An electric cylinder in a motion platform has a universal joint at each end. This fork is the cylinder's half of that joint.

Mating parts, measured from the mounting face:
- Cross axis 36 mm above the face. The cross is 48 mm over its two needle cups, each 19 mm in diameter and 11 mm long, pressed in and held by DIN 472 rings, 19 × 1.
- The cylinder end has a 65 mm face with a 30 mm recess, 2.5 mm deep. Six M5 screws on a 52 mm circle come from the cylinder's side and reach 5.5 to 6 mm past the face.
- The opposing fork sits on the same cross, turned 90°, with ears 27 mm wide, 18 to 28.5 mm from the centre. The joint bends up to 55°.

Load: 7.5 kN push or pull, along the fork's own axis. Indoor use. Needed: 720 a year.

A fork with a deep throat and rounded neck wastes a lot of bar if milled whole. At 720 a year I cast it in steel by the lost-wax process and machine only the face, spigot, bores, grooves and threads.

The ears are 27 mm wide with a 36 mm gap. At the cup bores about 108 mm² of steel is left in all, so 7.5 kN gives 70 MPa. As the load stays on the fork's axis, a 42 mm neck is enough.

The throat goes down to 6.5 mm above the face, and the ears' inner edges have 3 mm bevels, so that the opposing fork can pass. Each ring bears on its groove's outer wall, 25 mm from the centre. A 30° cone outside the groove leads the cup in.

The flange is 6 mm thick and tapped right through. The spigot is 29.94 mm in diameter and 2 mm high.

The part in CadQuery (millimetres):

```python
"""Leg yoke."""

import math
import cadquery as cq

LEAD_IN = 0.5
PLAY = 0.06  # spigots and pilots, off the shaft
YOKE_H, FLANGE_D, FLANGE_T, YOKE_PCD = 36, 65, 6, 52
SPIGOT_D = 30
SPIGOT_H = 2
EAR_R, FORK_R, NECK_R, FORK_GAP, THROAT_Z, THROAT_R, EAR_BEVEL = 13.5, 28.5, 21, 36, 6.5, 15, 3
CUP_D = 19
CROSS_SPAN = 48
RING_T, RING_GROOVE_D, RING_GROOVE_W = 1, 20, 1.1  # DIN 472, 19 mm bore
RING_WALL = CROSS_SPAN / 2 + RING_T  # each ring bears on its groove's outer wall, which leaves the cross 0.08 of end play
CUP_MOUTH, CUP_LEAD = RING_WALL + 1.2, 30  # where the cone that leads a cup in meets the bore, and its angle


def make_fork(neck):
    """The two ears and their neck, standing on the flange."""
    top = YOKE_H + EAR_R
    # the crown's arc is upright where it meets the fork's side
    rise = top + 1 - (YOKE_H + 3)
    crown_r = (5**2 + rise**2) / (2 * 5)
    half = math.asin(rise / crown_r) / 2
    crown_mid = (FORK_R - crown_r * (1 - math.cos(half)), YOKE_H + 3 + crown_r * math.sin(half))
    bulb = (
        cq.Workplane("XZ")
        .moveTo(neck, FLANGE_T + 3)
        .lineTo(neck, FLANGE_T + 2)
        .tangentArcPoint((neck + 2, FLANGE_T), relative=False)
        .lineTo(0, FLANGE_T)
        .lineTo(0, top + 1)
        .lineTo(FORK_R - 5, top + 1)
        .threePointArc(crown_mid, (FORK_R, YOKE_H + 3))
        .lineTo(FORK_R, YOKE_H - 4)
        .tangentArcPoint((neck, FLANGE_T + 3), relative=False)
        .close()
        .revolve(360, (0, 0, 0), (0, 1, 0))
    )
    ears = cq.Workplane("YZ").slot2D(2 * YOKE_H + 2 * EAR_R, 2 * EAR_R, 90).extrude(FLANGE_D, both=True)
    throat = (
        cq.Workplane("XY")
        .box(FORK_GAP, 2 * FLANGE_D, 2 * YOKE_H)
        .edges("|Y")
        .fillet(THROAT_R)
        .translate((0, 0, THROAT_Z + YOKE_H))
    )
    fork = bulb.intersect(ears).cut(throat)
    # bevels on the ears' inner edges let the two forks pass each other
    x, y = FORK_GAP / 2, EAR_R - EAR_BEVEL
    run = EAR_BEVEL + 1
    bevel = (
        cq.Workplane("XY", origin=(0, 0, THROAT_Z + 4))
        .polyline([(x, y), (x + run, y + run), (-x - run, y + run), (-x, y)])
        .close()
        .extrude(top)
    )
    return fork.cut(bevel).cut(bevel.mirror("XZ"))


def make_flange(spigot_chamfer):
    """Flange and spigot, turned."""
    spigot_r = (SPIGOT_D - PLAY) / 2
    return (
        cq.Workplane("XZ")
        .polyline([
            (0, -SPIGOT_H),
            (spigot_r - spigot_chamfer, -SPIGOT_H),
            (spigot_r, spigot_chamfer - SPIGOT_H),
            (spigot_r, 0),
            (FLANGE_D / 2, 0),
            (FLANGE_D / 2, FLANGE_T - 1),
            (FLANGE_D / 2 - 1, FLANGE_T),
            (0, FLANGE_T),
        ])
        .close()
        .revolve(360, (0, 0, 0), (0, 1, 0))
    )


def make_cup_bore():
    """One ear's bore with its ring groove and lead-in, from the yoke's axis outwards."""
    cup_r = CUP_D / 2
    return (
        cq.Workplane("XZ", origin=(0, 0, YOKE_H))
        .polyline([
            (0, 0),
            (0, cup_r),
            (RING_WALL - RING_GROOVE_W, cup_r),
            (RING_WALL - RING_GROOVE_W, RING_GROOVE_D / 2),
            (RING_WALL, RING_GROOVE_D / 2),
            (RING_WALL, cup_r),
            (CUP_MOUTH, cup_r),
            (CUP_MOUTH + 3, cup_r + 3 * math.tan(math.radians(CUP_LEAD))),
            (CUP_MOUTH + 3, 0),
        ])
        .close()
        .revolve(360, (0, 0, 0), (1, 0, 0))
    )


cup_bore = make_cup_bore()
leg_bolts = cq.Workplane("XY").polarArray(YOKE_PCD / 2, 30, 360, 6).circle(5 / 2).extrude(FLANGE_T + 1)

result = (
    make_fork(NECK_R)
    .union(make_flange(LEAD_IN))
    .cut(cup_bore)
    .cut(cup_bore.mirror("YZ"))
    .cut(leg_bolts)
)
```
